- Sits in the head of a roller lever switch, between return spring and shaft. When the shaft turns anticlockwise (from above), this part winds up the spring's upper leg, by up to 70°. When it turns clockwise, the part stays and holds that leg still.
- Datum: shaft axis; z up along it; bearings anticlockwise from +x; +y is the head's front.
- Shaft: 5.9 across.
- Spring leg: 1 mm wire at z 9.3, bearing 57°, out to radius 6.3. It bends into the coil on its clockwise side, with an inside radius of 1 mm. It pushes clockwise with 58 N mm, rising to 110. The coils below it are 8.3 across.
- Cross pin in the shaft: 1.5 across, z 11.7, pointing to +y, out to radius 4.2.
- Housing: pocket with walls at x ±4.5 at its mouth (y 6.5), closing in by 1° a side toward the back at y -4.6; ceiling at z 12.8, front closed at y 7.3.
- Greased and sealed in; 750,000 operations; 200,000 a year.

Three small faces at three heights must line up on one ring. Zinc die casting would give them in one shot, but zinc is too weak beside the dog. So the part is injection-moulded from 17-4 PH steel powder, sintered and hardened. That also takes one shot, with a flat parting under the ring. It costs more than a casting, and the mould is made about a fifth larger, as the part shrinks in the furnace.

- The ring has a 6 mm bore, loose on the shaft. It is 0.9 mm thick from z 10, which just fits between the spring's leg and the cross pin.
- A finger reaches down 1.5 mm on the clockwise side of the leg and covers the wire's full height. It starts at radius 4.5, clear of the coils. Its inner edge is rounded by 0.6 mm, as a sharp one would bite 0.1 mm into the leg's bend. At a mean radius of 5.6 mm it carries 110/5.6 = 20 N.
- The tab above the finger is cut flat where it meets the pocket's wall. The spring holds it there at rest, and this sets the centre position.
- A dog rises 1.5 mm on the anticlockwise side of the pin. The pin pushes it one way and simply leaves it the other way. The ring beside the dog needs steel: the pin pushes with 110/3.5 = 31 N, 1.25 mm above the ring's mid-height, and 39 N mm on a section 1 mm wide and 0.9 mm thick is 290 MPa. Common die-cast zinc breaks at about 280 MPa and stands some 50 in long service. Even ZA-8, a stronger zinc alloy, stands only about 100. The ring can't be made thicker there: the short way from dog to finger runs under the pin's path. So the part is made of 17-4 PH steel. The pin's pull adds 31/0.9 = 34 MPa, which makes about 325 in all; this steel yields at about 1,000 and stands some 400 in long service.
- The outer radius of 6.3 mm clears the closed front by 1 mm as the tab swings past.

The part in OpenSCAD (millimetres):

```openscad
// Spring driver, in hardened 17-4 PH steel. Loose on the shaft; its tab rests on the wall of the spring's pocket.

$fn = 96;

DRAFT = 1;
HEAD_W = 20;
HEAD_FRONT = 6.5;
// the spring's pocket
WELL_W = 9;
WELL_FOOT = -6.1;
WELL_TOP = 12.8;
WELL_BACK = -4.6;
SHAFT_D = 6;
CROSS_D = 1.5;
COIL_ROOM = 4.5;
LUG_W = 1.6;
FINGER_R = 0.6;
DRIVER_D = 8;
DRIVER_Z = 10;
DRIVER_T = 0.9;
DOG_H = 1.5;
WIRE_D = 1;
TOP_LEG = 57;
TOP_REACH = 6.3;
eps = 0.01;

// A core that reaches from the head's front to y = back; its side walls have draft.
module pocket(width, foot, top, back) {
    back_w = width - 2 * (HEAD_FRONT - back) * tan(DRAFT);
    translate([0, 0, foot])
        linear_extrude(top - foot)
            polygon([
                [-back_w / 2, back],
                [back_w / 2, back],
                [width / 2, HEAD_FRONT],
                [-width / 2, HEAD_FRONT]
            ]);
}

// All on the clockwise side of a radial line that is shifted anticlockwise.
module clockwise_of(bearing, shift) {
    rotate(bearing)
        translate([-HEAD_W, shift - HEAD_W])
            square([2 * HEAD_W, HEAD_W]);
}

module plate() {
    translate([0, 0, DRIVER_Z])
        linear_extrude(DRIVER_T) {
            intersection() {
                circle(TOP_REACH);
                square(WELL_W);
                clockwise_of(TOP_LEG, WIRE_D / 2);
            }
            circle(d = DRIVER_D);
        }
}

// a finger behind the spring's upper leg; its inner edge is rounded to clear the leg's bend
module finger() {
    translate([0, 0, DRIVER_Z - DOG_H])
        linear_extrude(DOG_H + eps)
            intersection() {
                circle(TOP_REACH);
                offset(r = FINGER_R)
                    offset(delta = -FINGER_R)
                        difference() {
                            clockwise_of(TOP_LEG, -WIRE_D / 2);
                            circle(COIL_ROOM);
                        }
                rotate(TOP_LEG)
                    translate([0, -WIRE_D / 2 - LUG_W])
                        square(WELL_W);
            }
}

// a dog ahead of the cross pin
module dog() {
    translate([0, 0, DRIVER_Z + DRIVER_T - eps])
        linear_extrude(DOG_H + eps)
            intersection() {
                translate([-CROSS_D / 2 - WELL_W, 0])
                    square(WELL_W);
                circle(d = DRIVER_D);
            }
}

difference() {
    intersection() {
        union() {
            plate();
            finger();
            dog();
        }
        pocket(WELL_W, WELL_FOOT, WELL_TOP, WELL_BACK);
    }
    translate([0, 0, DRIVER_Z - 1])
        cylinder(d = SHAFT_D, h = DRIVER_T + DOG_H + 2);
}
```
